On wet lawns a robotic mower of up to 12 kg has to push with up to 50 N at each drive wheel, and this tread provides the grip. It surrounds a rim of glass-filled polypropylene, 60 mm wide, whose radius is 81 mm at 35.5 mm from the inner face and falls to 80.4 mm at that face and 80.6 mm at the outer one. The axle runs 100 mm above the ground, and the nearest wall of the wheel arch is 116 mm from it. The tread also crosses paving. 20,000 are needed a year.

Grip on wet grass comes from teeth that sink in, but hard ones would rattle and mark paving. A thermoplastic elastomer is soft enough, and a grade made for polypropylene bonds to the rim when it is moulded over it.

The base layer ends at 85 mm radius, so it is 4 to 4.6 mm thick. Spikes 15 mm tall bring the wheel to 100 mm, 16 mm clear of the arch.

There are five rows of 24 spikes. Alternate rows are turned by half a pitch, 7.5°, so the wheel rolls from spike to spike in small steps. The outer rows lean 2.4 mm toward the edges and use the full width.

Each spike tapers from about 20 x 11 mm at its foot to 2.5 x 5.5 mm, measured round the wheel and along the axle. Its flanks lean 30°, which frees most spikes from four mould slides; the soft material gives where a spike stands further off a slide's pull.

The model, in build123d:

```python
"""Tread."""

import math
from build123d import *

WHEEL_R = 100
WHEEL_W = 60
TREAD_R = 85
RIM_R = 81
WEB_AT = 35.5
SPIKES, SPIKE_ROWS, SPIKE_BASE, SPIKE_TIP = 24, 5, (21, 11.6), (2.5, 5.5)


def tan(degrees):
    return math.tan(math.radians(degrees))


def rect(wide, long, radius, x=0, y=0):
    return [(x + sx * wide / 2, y + sy * long / 2, radius) for sx, sy in ((1, -1), (1, 1), (-1, 1), (-1, -1))]


def loop(corners, z=0):
    """The wire through corners (x, y, radius) at height z."""
    points, turns, edges = [Vector(x, y, z) for x, y, _ in corners], [], []
    for k, (point, (_, _, radius)) in enumerate(zip(points, corners)):
        back, on = (points[k - 1] - point).normalized(), (points[(k + 1) % len(points)] - point).normalized()
        half = math.radians(back.get_angle(on)) / 2
        reach = radius / math.tan(half)
        turns.append((point + back * reach, point + (back + on).normalized() * (radius / math.sin(half) - radius), point + on * reach))
    for turn, following, corner in zip(turns, turns[1:] + turns[:1], corners):
        edges += [Edge.make_three_point_arc(*turn)] if corner[2] else []
        edges.append(Edge.make_line(turn[2], following[0]))
    return Wire(edges)


def turned(profile):
    """A solid of revolution about z through corners (r, z) or (r, z, radius)."""
    return Solid.revolve(Plane.XZ * Face(loop([(*p, 0)[:3] for p in profile])), 360, Axis.Z)


def rim_line():
    """The rim's outside, crowned at the web by its draft."""
    return [(RIM_R - WEB_AT * tan(1), 0), (RIM_R, WEB_AT), (RIM_R - (WHEEL_W - WEB_AT) * tan(1), WHEEL_W)]


def spike(middle, lean):
    """A four-sided spike along +x; the outer rows lean to the tread's edges."""
    base, tip = Plane.YZ.offset(TREAD_R - 0.8), Plane.YZ.offset(WHEEL_R)
    return Solid.make_loft([base * loop(rect(*SPIKE_BASE, 0, 0, middle)), tip * loop(rect(*SPIKE_TIP, 0, 0, middle + lean))], ruled=True)


first = SPIKE_BASE[1] / 2 + 0.3
pitch = (WHEEL_W - 2 * first) / (SPIKE_ROWS - 1)
with BuildPart() as tread:
    add(turned([(TREAD_R, WHEEL_W), (TREAD_R, 0), *rim_line()]))
    for row in range(SPIKE_ROWS):
        with PolarLocations(0, SPIKES, 180 / SPIKES * (row % 2)):
            add(spike(first + row * pitch, 1.2 * (row - SPIKE_ROWS // 2)))

result = tread.part
```
